Design the foot for a shower chair's leg; with four to a chair we need 80,000 a year. It closes the lower end of a steel tube, 25.4 mm outside and 23 mm inside, that leans 12.5° from upright. Taking that end as datum, another tube inside comes down to 45 mm above it, so stay below that. A stock steel washer, 25.4 x 13.5 x 1.6 mm, is to sit directly under the tube's end so that the edge does not cut in.

The load is up to 540 N. The floor is wet, smooth and soapy. Water collects in the tube and has to leave through the foot. The foot must stay on when the chair is lifted, and go on by hand pressure in assembly, without glue.

EPDM rubber grips a wet floor and stands soap. It is compression moulded round the washer, and stem and sole join through the washer's bore, so the two cannot part. The washer spreads 540 N over 364 mm², 1.5 MPa on average; the bare tube end would press at 5.9 MPa. Its rim stands 0.5 mm out of the rubber, where a nest in the mould centres it.

The sole is 30 mm across, with a 3 mm edge radius, so that the edge does not catch when the chair is pushed. Its underside is cut at 12.5° to the tube's end, so that it lies flat on the floor: it is 6 mm thick on the side toward the chair's middle and 6 + 30 x tan 12.5° = 12.7 mm on the outer side. A 6 mm sole square to the tube would stay on its edge: the far side of its 24 mm flat would hang 24 x sin 12.5° = 5.2 mm higher, and the 4.4 mm of rubber under the washer cannot give that much, so only part of the sole would grip the soapy floor. The rubber under the washer is 7.7 mm thick in the middle and 4.9 mm at the thin side, which therefore takes more than the average, about 1.5 x 7.7 / 4.9 = 2.4 MPa; that is still well below the 5.9 MPa of the bare tube end. A groove 4 mm wide and 2 mm deep runs from the drain hole to the outer edge, so that the floor does not close the hole. It also marks the side that goes outward: the foot is pressed on with the groove in line with the tube's row of adjusting holes, which faces outward too. The stem is 20 mm long and 23.1 mm across, light on the 23 mm bore. Three low ribs of 24.2 mm do the gripping; they taper toward the tip, so they go in more easily than they come out. The stem is hollow, to give as it is pressed in and as it strips from the mould, and its tip is chamfered. A 4 mm hole through the middle drains the tube.

The part in FreeCAD (millimetres):

```python
"""Foot."""

import FreeCAD as App
import Part
from FreeCAD import Vector

FOOT_D = 30
FOOT_T = 6  # on the thin side, toward the chair's middle
SPLAY = 12.5  # the leg's lean; the underside is cut to it, to lie flat on the floor
FOOT_R, FOOT_TOP_R = 3, 1.2
STEM_D = 23.1  # light on the bore; the ribs do the gripping
STEM_LENGTH, STEM_LEAD = 20, 1.2
STEM_BORE, STEM_FLOOR = 17.5, 3
STEM_RIB_D, STEM_RIB_H = 24.2, 3  # squeezed into the leg tube's 23 mm bore
STEM_RIBS = (5, 10, 15)
DRAIN_D = 4
GROOVE_W, GROOVE_H = 4, 2  # from the drain to the outer edge: keeps the drain open on the floor and marks the side that goes outward
FOOT_WASHER = (25.4, 13.5, 1.6)  # 1/2 inch flat washer: the tube stands on its bare face, and stem and sole join through its bore
FOOT_NEST = 0.5  # the washer's rim stands so far out of the rubber, where the mould centres it


def plain_washer(outside, bore, thickness):
    return Part.makeCylinder(outside / 2, thickness).cut(Part.makeCylinder(bore / 2, thickness))


def make_foot_washer():
    return plain_washer(*FOOT_WASHER)


washer = make_foot_washer().translated(Vector(0, 0, -FOOT_WASHER[2]))

# The floor as the leaning foot meets it, y toward the chair's middle
floor = App.Placement(Vector(0, FOOT_D / 2, -FOOT_T), App.Rotation(Vector(1, 0, 0), SPLAY))

ground = Part.makeBox(
    3 * FOOT_D, 3 * FOOT_D, FOOT_D, Vector(-1.5 * FOOT_D, -1.5 * FOOT_D, -FOOT_D)
)
ground.Placement = floor

foot = Part.makeCylinder(FOOT_D / 2, FOOT_D - FOOT_NEST, Vector(0, 0, -FOOT_D)).cut(ground)
sole = min(foot.Faces, key=lambda f: f.CenterOfMass.z)
foot = foot.makeFillet(FOOT_R, sole.Edges)
top = max(foot.Faces, key=lambda f: f.CenterOfMass.z)
foot = foot.makeFillet(FOOT_TOP_R, top.Edges)

stem = Part.makeCylinder(STEM_D / 2, STEM_LENGTH + FOOT_NEST, Vector(0, 0, -FOOT_NEST))
top = max(stem.Faces, key=lambda f: f.CenterOfMass.z)
stem = stem.makeChamfer(STEM_LEAD, top.Edges)
foot = foot.fuse(stem)

for z in STEM_RIBS:
    rib = Part.makeCone(
        STEM_RIB_D / 2, STEM_D / 2, STEM_RIB_H, Vector(0, 0, z - STEM_RIB_H / 2)
    )
    foot = foot.fuse(rib)

bore = Part.makeCone(
    STEM_BORE / 2, STEM_BORE / 2 + 0.3, STEM_LENGTH, Vector(0, 0, STEM_FLOOR)
)
drain = Part.makeCylinder(DRAIN_D / 2, FOOT_D + STEM_LENGTH, Vector(0, 0, -FOOT_D))
# Starts inside the drain; the lower half of the box lies below the sole
groove_length = FOOT_D - DRAIN_D / 2
groove = Part.makeBox(
    GROOVE_W,
    groove_length,
    2 * GROOVE_H,
    Vector(-GROOVE_W / 2, -FOOT_D - groove_length / 2, -GROOVE_H),
)
groove.Placement = floor

result = foot.cut(bore).cut(washer).cut(drain).cut(groove)
Part.show(result)
```
